The core carries the bristles and rubber blades of a robot's main brush. Origin: its middle, x along its axis.

- Length 155 mm. Brush diameter 38 mm, in a chamber of 41 mm.
- Each end takes a plug 9.9 mm across and 8 mm deep, with a 20 mm flange. A knurled 2 mm pin, 16 mm long, crosses core and plug 4 mm from the end.
- Four rubber blades, each 74 x 10.9 x 1.5 mm, glued in; their tips reach 18.9 mm from the axis.
- 24 bristle tufts, 2.2 mm thick, each stapled into a blind hole 3 mm deep.
- It must sweep dirt toward the middle. It is driven at its -x end and turns anticlockwise seen from its +x end.
- 1,280 rpm, peak torque 0.15 N m, damp grit and hair.
- 30,000 a year.

An 18 mm tube in ABS is stiff enough and takes staples and glue. Two long core pins form the bore. It is 10 mm wide over the last 9 mm at each end, for the plugs, and narrows inward so the pins draw out.

Both bristles and blades form a V whose outer ends lead as the brush turns, which moves dirt to the middle. Turned end for end, the core would sweep dirt outward, and either end takes either plug, so without a mark nothing would tell them apart. A moulded notch in the -x end face, 2 mm wide and 0.5 mm deep, shows where the drive plug goes. It is open to the rim, as the mould's halves part along z and would catch in a closed dimple. Two opposite rows of twelve tufts, 12 mm apart, wind 12 degrees per step. The blades lie a quarter turn away, in pairs skewed 5 degrees. Each stands in a rib with a slot 4 mm deep, from 8 to 12 mm off the axis, so most of its height stays free to flex.

The tuft holes point in many directions, which no simple mould can form, so they are drilled afterwards. About 1 mm of wall is left under them at the ends, less at the drill's tip; drilling depth must be held. The cross holes are 1.95 mm and grip their pins.

CAD program (FreeCAD, mm):

```python
"""Brush core."""

import math
import FreeCAD as App
import Part
from FreeCAD import Vector

SIDES = (1, -1)  # left, right


def polar(r, angle):
    return r * math.cos(math.radians(angle)), r * math.sin(math.radians(angle))


DRAFT = 1.0
SLIM = 0.6
PLAY = 0.2
TIGHT = 0.04
BRUSH_X = 77.5
CORE_D = 18
CORE_BORE = 10
PLUG_L = 9
CROSS_PIN, CROSS_PIN_AT = (2, 16), 4  # through core and end, from the core's end
BLADE, BLADE_X, BLADE_SKEW, BLADE_FOOT, BLADE_GRIP = (74, 1.5), 38, 5, 8, 4  # two pairs, each set in a V
TUFTS, TUFT_PITCH, TUFT_TWIST, TUFT_D, TUFT_DEPTH = 12, 12, 12, 2.2, 3
DRIVE_MARK = (2, 0.5, 2)  # width, depth and height of the notch that shows the driven end


def drafted(length, width, z0, z1, draft):
    """A centred rectangle at z0, extruded to z1 and narrowing on the way by draft."""
    height = abs(z1 - z0)
    inset = height * math.tan(math.radians(draft))
    x, y = length / 2, width / 2
    wedge = Part.makeWedge(-x, 0, -y, inset - y, inset - x, x, height, y, y - inset, x - inset)
    # the wedge narrows along its y
    wedge.Placement = App.Placement(Vector(0, 0, z0), App.Rotation(Vector(1, 0, 0), math.copysign(90, z1 - z0)))
    return wedge


TUFT_PLACES = [((k - (TUFTS - 1) / 2) * TUFT_PITCH, row + (abs(k - (TUFTS - 1) / 2) - TUFTS / 4) * TUFT_TWIST) for row in (0, 180) for k in range(TUFTS)]  # two V-shaped rows


def tuft_hole(x, angle):
    axis = Vector(0, *polar(1, angle))
    centre = Vector(x, 0, 0)
    tip = 0.3 * TUFT_D
    cone = Part.makeCone(0, TUFT_D / 2, tip, centre + axis * (floor - tip), axis)
    return cone.fuse(Part.makeCylinder(TUFT_D / 2, CORE_D - floor, centre + axis * floor, axis))


def blade_places(way):
    return [App.Placement(Vector(s * BLADE_X, 0, 0), App.Rotation(Vector(0, 0, 1), -s * way * BLADE_SKEW)) for s in SIDES]


def core_pin(way):
    """Half of the core's bore."""
    seat = BRUSH_X - PLUG_L
    axis = Vector(way, 0, 0)
    cone = Part.makeCone(CORE_BORE / 2 - seat * math.tan(math.radians(SLIM)), CORE_BORE / 2, seat, Vector(0, 0, 0), axis)
    return cone.fuse(Part.makeCylinder(CORE_BORE / 2, PLUG_L, axis * seat, axis))


drilled = True

top, floor = BLADE_FOOT + BLADE_GRIP, CORE_D / 2 - TUFT_DEPTH

# along x, with the seam at +y, clear of the blades
core = Part.makeCylinder(CORE_D / 2, 2 * BRUSH_X)
core.Placement = App.Placement(Vector(-BRUSH_X, 0, 0), App.Rotation(Vector(1, 1, 1), 120))

for way in SIDES:
    places = [place.toMatrix() for place in blade_places(way)]
    boss = drafted(BLADE[0] + 4, BLADE[1] + 2.8, way * (BLADE_FOOT - 1.5), way * top, DRAFT)
    core = core.multiFuse([boss.transformed(place) for place in places]).removeSplitter()
    pocket = drafted(BLADE[0] + PLAY, BLADE[1] + TIGHT, way * top, way * BLADE_FOOT, SLIM)
    for place in places:
        core = core.cut(pocket.transformed(place))
    core = core.cut(core_pin(way))

# open to the rim, so that the mould draws off
mark = drafted(2 * DRIVE_MARK[1], DRIVE_MARK[0], CORE_D / 2 - DRIVE_MARK[2], CORE_D / 2 + 1, -DRAFT)
core = core.cut(mark.translated(Vector(-BRUSH_X, 0, 0)))

if drilled:
    core = core.cut([tuft_hole(*place) for place in TUFT_PLACES])  # blind, for the tufts' staples
    for s in SIDES:
        core = core.cut(Part.makeCylinder((CROSS_PIN[0] - 0.05) / 2, 2 * CORE_D, Vector(s * (BRUSH_X - CROSS_PIN_AT), -CORE_D, 0), Vector(0, 1, 0)))

result = core
Part.show(result)
```
